Patients lean a shoulder or their head against the chest of a care robot, which needs a soft pad there, 20 a year. The chest shell has a flat recess for it, 222.8 mm wide and 216.8 high with corner radii of 24.4, inside a rim that stands 3 mm above the recess floor. Four screws that hold the shell lie under the pad, so a technician must be able to take it off and put it back.

The pad must stand clear of the hard rim and have no edge that presses into a cheek. I rout it from foam sheet, which needs no mould and gives the flat back that the recess asks for.

It is 222 by 216 mm with 24 mm corners, so 0.4 mm is left all round and it drops in without being squeezed. The closed tape behind it adds about 2.5 mm, so at 12 mm thick it stands about 11.5 mm proud of the rim, and a person meets foam before the shell. Only 0.5 mm of the pad then sits below the top of the rim, so the tape keeps it in place, not the rim. The front edge is rounded with 8 mm. The rounding starts about 6.5 mm above the recess floor, so some 3.5 mm of the pad's straight side shows over the rim, but no square edge.

The plain back takes hook-and-loop tape, so the pad peels off to bare the screws. It has no holes of its own for them.

The model, in CadQuery:

```python
"""Chest cushion."""

import cadquery as cq

CUSHION_EDGE = 8
CHEST_PAD, CHEST_PAD_R, CHEST_PAD_T = (222, 216), 24, 12

result = (
    cq.Workplane("XY")
    .box(*CHEST_PAD, CHEST_PAD_T, centered=(True, True, False))
    .edges("|Z")
    .fillet(CHEST_PAD_R)
    .faces(">Z")
    .edges()
    .fillet(CUSHION_EDGE)
)
```
